The lower end of an upright focusing screw needs a bearing support that also acts as the last stop for the nut. Heights run down from the support's top face, other sizes from the screw's axis.

- **Bearing:** 6 × 13 × 5 mm, pressed on the screw against a shoulder 1 mm down, and free to float lengthways in the support. The screw's end reaches 7 mm down.
- **Mounting plate:** flat, 15 mm behind the axis; it can be drilled to suit. The support must return to its place after service.
- **Rail blocks:** 25 mm to each side.
- **Slide:** passes 13 mm in front of the axis.
- **Buffer ring:** 20 mm outside, 13 inside, glued on top.
- **Hard stop:** when the buffer gives, two 7 mm screw heads, 14.5 mm either side of the axis, land on the top with 230 N in all.

One per machine, 12 a year.

A small 6061 block, 44 × 26 × 15 mm, is milled in four set-ups. It leaves 3 mm to each rail block and 2 mm to the passing slide.

The bearing seat is 13 mm across and 7 deep. The screw holds the bearing 1 mm under the top, clear of the buffer, so its underside lies 6 mm down. A seat only 6 deep would leave it no room to float downward when the screw warms or is a little long; this one leaves 1 mm under the bearing. An 11 mm relief goes on to 9 mm, which gives the screw's end 2 mm of room and leaves a closed floor. The shoulder between them can touch only the outer ring.

The width also puts the top face under the whole of both screw heads, which reach 18 mm from the axis. At 230 N they press with about 4 MPa, and the mounting screws' holes pass 5 mm below.

Two M4 screws hold the block, with heads sunk out of the slide's way. Two dowels bring it back in line. I use 4 mm ones, which leave 5.5 mm of metal above and below in a block this low.

The part in OpenSCAD (millimetres):

```openscad
// Z steady. z = 0 is its underside, and its top is at z = 15; y = 0 is the mounting plate's face, and the screw's axis is at y = -15.

$fn = 96;

CLEAR = 4.5;  // M4
SPOT = 8;
BREAK = 0.4;  // broken edges and lead-ins
SMALL_DOWEL = [4, 10];  // where a block is too low for the larger pin
Z_AXIS = -15;
Z_STEADY = [44, 26, 15];
Z_STEADY_BOLT = 15;
Z_STEADY_DOWEL = [8, Z_STEADY[2] / 2];  // a pair keeps the screw's bearings in line
eps = 0.01;

// Cutters start at z = 0 and go up along z.
module drill(d, depth) {
    translate([0, 0, -eps])
        cylinder(d = d, h = depth + eps);
}

module counterbore(sunk, through) {
    drill(CLEAR, through + eps);
    drill(SPOT, sunk);
}

// A bore that fits, with its lead-in.
module seat(d, depth) {
    rotate_extrude()
        polygon([
            [0, -eps],
            [d / 2 + BREAK + eps, -eps],
            [d / 2, BREAK],
            [d / 2, depth],
            [0, depth]
        ]);
}

module dowel_hole(d, length) {
    seat(d, length / 2 + 1);
}

module z_steady() {
    w = Z_STEADY[0];
    deep = Z_STEADY[1];
    h = Z_STEADY[2];

    difference() {
        translate([-w / 2, -deep, 0])
            cube([w, deep, h]);

        translate([0, Z_AXIS, h])
            rotate([180, 0, 0]) {
                seat(13, 7);  // 1 deeper than the bearing reaches, so that it can float
                drill(11, 9);
            }

        for (s = [-1, 1]) {
            translate([s * Z_STEADY_BOLT, -deep, h / 2])
                rotate([-90, 0, 0])
                    counterbore(6, deep);

            translate([s * Z_STEADY_DOWEL[0], 0, Z_STEADY_DOWEL[1]])
                rotate([90, 0, 0])
                    dowel_hole(SMALL_DOWEL[0], SMALL_DOWEL[1]);
        }
    }
}

z_steady();
```
